This plate closes the upper end of a vacuum interrupter for a 12 kV breaker and must stay vacuum-tight for 10,000 operations; 4,500 are made a year. A copper stem of 28 mm, carrying 1250 A at 50 Hz, passes through it, and with the underside of the stem's 40 mm collar as datum, a thin Kovar sealing ring (83 mm outside, 81 mm inside) has its upper edge 1.5 mm below, and a sheet-metal shield with a 54 mm hole and a 1 mm floor lies against the plate 3 mm below. All the pieces are stacked loose and joined in a vacuum furnace, so each must be centred by its neighbour; the atmosphere presses on the finished plate, and a flat wall stands 52 mm from the stem's axis.

Everything here is round and has to centre itself in the furnace, so the plate is a disc with turned steps. The blank is laser-cut; bore and steps are then turned.

I use 304L stainless steel. It is practically non-magnetic, whereas a mild-steel disc round 1250 A of alternating current would heat up. It also expands much as copper does, which spares the brazed joint at the stem.

The bore is 28.1 mm, a close gap for the braze. Underneath, a step 53.9 mm across and 1 mm high fits the shield's hole. A spigot of 80.3 mm, 1.5 mm high, goes inside the sealing ring, whose edge stands against the rim. Cold, it has 0.7 mm of play, and the furnace takes up most of that: by 800 °C the spigot grows by 1.2 mm and the Kovar ring by only 0.65 mm, which leaves about 0.15 mm and so centres the ring. A spigot of 80.9 mm, a close fit when cold, would end up 0.45 mm too big. That would stretch the ring, and Kovar under tension can crack where molten silver braze wets it. The plate is 3 mm thick between these steps and 88 mm across. The atmosphere loads it with only 0.1 × π/4 × (81² − 28²) = 450 N.

The model, in FreeCAD:

```python
"""Top plate; z = 0 is the shield's seat, 3 mm below the underside of the stem's collar."""

import FreeCAD as App
import Part
from FreeCAD import Vector

PLAY = 0.05
STEM_D = 28
ENVELOPE_D = 88
END_T = 3
SEAL_BORE = 81
SEAL_PLAY = 0.35  # when cold; in the furnace the steel spigot outgrows the Kovar ring
SEAL_SEAT = 1.5
SHIELD_SEAT = 1


def half(*corners):
    """Half the section (radius, z) of a round piece."""
    points = [Vector(r, 0, z) for r, z in corners]
    return Part.Face(Part.makePolygon(points + points[:1]))


def turned(*corners):
    return half(*corners).revolve(Vector(0, 0, 0), Vector(0, 0, 1), 360)


def plate_rim(way):
    """An end plate's edge, from inside outward, with the spigots that centre the end shield and the seal ring."""
    step, spigot, r = END_SHIELD[0] - PLAY, SEAL_BORE / 2 - SEAL_PLAY, ENVELOPE_D / 2
    return [(step, -way * SHIELD_SEAT), (step, 0), (spigot, 0), (spigot, way * SEAL_SEAT), (r, way * SEAL_SEAT), (r, way * END_T)]


END_SHIELD = (27, 36, 18)

bore = STEM_D / 2 + 0.05

result = turned((bore, -SHIELD_SEAT), *plate_rim(1), (bore, END_T))
Part.show(result)
```
